This is the front tread of a wheeled standing frame; we build 100 a year. Datum: the middle of the cross member's front edge, with distances forward and to each side.

The rails' inner faces are 362.5 mm to each side. A support on each rail runs from 12 to 188 mm forward and reaches in to 323 mm from the centreline. Its board screws, 4.8 mm tapping screws, stand 30 and 170 mm forward, 338 mm out, and project 14 mm above the support. The front castors swivel about points 385 mm forward and 387.5 mm out, and sweep a 94 mm radius at board height. The rails start to rise 205 mm forward.

Cover at least 300 mm forward on the centreline. Someone of 120 kg may step on it. Feet and wet mops will pass over it.

Birch plywood, 18 mm thick, routed and varnished, suits a large flat piece that people step on. The four 3.4 mm pilot holes are 15 mm deep, so they take the 14 mm of screw and leave the tread unbroken. Plain varnish is slippery when wet, so the top's last coat has anti-slip grit in it. Sharp edges would splinter under feet and catch mops, so the top ones are rounded to a 3 mm radius before varnishing.

The sides stop where the rails start to rise, 205 mm forward. From there the front bows out to 345 mm on the centreline. A square front at that reach would put its corners 49 mm from the castor axes, inside their 94 mm sweep; the arc stays well clear. Gaps of 2 to 2.5 mm to rails and cross member let the board drop in.

With 1,200 N in the middle of the 646 mm span, the moment is 194 N m, and 343 × 18 mm of board sees about 10 MPa. Someone standing on the very front edge pulls about 600 N on each rear screw and presses about 1,200 N on the front end of each support. Both need a test.

The part in CadQuery (millimetres):

```python
"""Floor board. Forward is -x, and the brief's datum lies at x = -130; z = 0 is the underside."""

import cadquery as cq

SIDES = (-1, 1)  # left, right
WOOD_PILOT = 3.4
BOARD_T, BOARD_Y, BOARD_EDGE = 18, 360, 3
FLOOR_FRONT, FLOOR_CORNER, FLOOR_REAR = -475, -335, -132
FLOOR_SCREW_X, FLOOR_SCREW_Y = (-300, -160), 338

board = (
    cq.Workplane("XY")
    .moveTo(FLOOR_CORNER, -BOARD_Y)
    .threePointArc((FLOOR_FRONT, 0), (FLOOR_CORNER, BOARD_Y))
    .lineTo(FLOOR_REAR, BOARD_Y)
    .lineTo(FLOOR_REAR, -BOARD_Y)
    .close()
    .extrude(BOARD_T)
    .faces(">Z")
    .edges()
    .fillet(BOARD_EDGE)  # before varnishing; the top's last coat has anti-slip grit in it
)

screws = (
    cq.Workplane("XY")
    .pushPoints([(x, s * FLOOR_SCREW_Y) for x in FLOOR_SCREW_X for s in SIDES])
    .circle(WOOD_PILOT / 2)
    .extrude(BOARD_T - 3)
)

result = board.cut(screws)
```
